A camera mast is a column of three thin steel bands, and each band's top end, 27 mm wide and 0.4 mm thick, must be pressed flat on the mast cap by one M3 screw; the part that does this also serves as the mast's lower stop. From the screw's axis, the cap's flange overhangs 8 mm above, and with the mast right down the top of a fixed block, 24 mm wide, must be met 9.3 mm below; the block begins 0.1 mm outside the band's outer face. The mast can arrive with 250 N, perhaps on one clamp alone, and 150 are needed a year.

Clamp and stop can be one flat plate, if the screw doesn't have to carry the whole blow. So the plate fills the whole height from the block to the flange: 17.3 mm, 9.3 below the screw and 8 above. When the mast lands, the block's push runs straight up through the plate into the cap. The screw carries only its own band's pull, about a third of the 250 N.

I cut it from 3 mm 5052 sheet by laser; nothing needs bending or milling. It is 24 mm wide, as wide as the block, and leaves 1.5 mm of band free on each side. It overlaps the block by 2.9 mm, and its rounded corners leave 22 mm of flat foot, so 250 N on one clamp gives 250 / (22 × 2.9) = 3.9 MPa.

The 3.4 mm hole sits slightly above the plate's middle. Corners are rounded to 1 mm.

The model, in build123d:

```python
"""Band clamp."""

from functools import cache
from build123d import *

CLEAR = {1.6: 1.8, 3: 3.4, 4: 4.5, 5: 5.5, 6: 6.6, 8: 9, 10: 11}
HULL_TOP = 173.7
LID_T = 3
GASKET_GAP = 1
LID_Z = HULL_TOP + GASKET_GAP + LID_T
BAND_TOP = 455
MAST_STROKE = 240
COLLAR_T = 10
COLLAR_BLOCK = (13, 24, 9)
BAND_SCREW_Z = 447
CLAMP_WIDTH = 24
CLAMP_T = 3
CLAMP_FOOT = LID_Z + GASKET_GAP + COLLAR_T + COLLAR_BLOCK[2] + MAST_STROKE


@cache
def make_band_clamp():
    """Presses its band on the cap's spigot. With the mast down, its foot stands on a block of the collar. Its screw lies on the origin."""
    with BuildPart() as clamp:
        with BuildSketch():
            with Locations((0, CLAMP_FOOT - BAND_SCREW_Z)):
                RectangleRounded(CLAMP_WIDTH, BAND_TOP - CLAMP_FOOT, 1, align=(Align.CENTER, Align.MIN))
            Circle(CLEAR[3] / 2, mode=Mode.SUBTRACT)
        extrude(amount=CLAMP_T)
    return clamp.part


result = make_band_clamp()
```
